Each arm of the drone ends in a lamp, so that the pilot can see the machine in poor light. Design the green window over it; four to a drone, 800 a year.

It sits on an upright flat face, 46 mm wide and 40 mm high. Datum is the face's centre, x across. A lamp board lies on that face: 40 x 24 mm, 1.6 mm thick, with 3.2 mm holes at x ±16. Behind these are M3 threads, and the screws are 16 mm long. The board has no fixing of its own, so your part must hold it down. It is lacquered and needn't be kept dry, but spray, stones and fingers must not touch it.

At 800 a year a small mould pays, and it gives colour, window and posts in one shot. Polycarbonate is clear and takes a flying stone.

The shell is 46 x 32 mm, as wide as the face, and 9 mm deep with 1.8 mm walls. Inside it clears the board by 1.2 mm at the ends and 2.2 mm along the sides. The sides lean 2 degrees to leave the mould, and the front edge is rounded.

Two posts stand on the inside at x ±16 and stop 1.6 mm short of the rim. When the rim meets the face, they press on the board. The screws run through the posts, so their pull goes straight down and doesn't bend the window. After 9 mm of lens they have 7 mm left for the thread.

The screw holes taper with the mould's pins, and small fillets join posts to window. Polycarbonate can craze under stress in some sprays, so the screws are set lightly and a soak test is due.

The model, in CadQuery:

```python
"""Lamp lens. Its two posts hold the lamp board down."""

import cadquery as cq

CLEAR = {3: 3.4, 4: 4.5, 5: 5.5, 6: 6.6}
LENS, LENS_WALL, LENS_SCREW_X, LENS_BOSS = (46, 32, 9), 1.8, 16, 6.4
LAMP_T = 1.6

LENS_SCREWS = [(x, 0) for x in (-LENS_SCREW_X, LENS_SCREW_X)]


def lens_form(inset):
    outline = (
        cq.Sketch()
        .rect(LENS[0] - 2 * inset, LENS[1] - 2 * inset)
        .vertices()
        .fillet(5 - inset)
    )
    return (
        cq.Workplane("XY")
        .placeSketch(outline)
        .extrude(LENS[2] - inset, taper=2)
        .faces(">Z")
        .edges()
        .fillet(2.6 - inset)
    )


def lens_pins():
    pin = cq.Solid.makeCone(CLEAR[3] / 2 + 0.1, CLEAR[3] / 2 - 0.05, LENS[2])
    return cq.Workplane("XY").pushPoints(LENS_SCREWS).eachpoint(lambda loc: pin.moved(loc))


boss = cq.Solid.makeCone(LENS_BOSS / 2 - 0.15, LENS_BOSS / 2, LENS[2] - LAMP_T - 1)
bosses = (
    cq.Workplane("XY", origin=(0, 0, LAMP_T))
    .pushPoints(LENS_SCREWS)
    .eachpoint(lambda loc: boss.moved(loc), useLocalCoordinates=True)
)

# where the posts meet the underside of the lens
ceiling = LENS[2] - LENS_WALL

lens = (
    lens_form(0)
    .cut(lens_form(LENS_WALL))
    .union(bosses)
    .edges("%CIRCLE")
    .filter(lambda e: abs(e.Center().z - ceiling) < 0.1 and abs(e.Center().y) < 0.1)
    .fillet(0.5)
    .cut(lens_pins())
)

result = lens
```
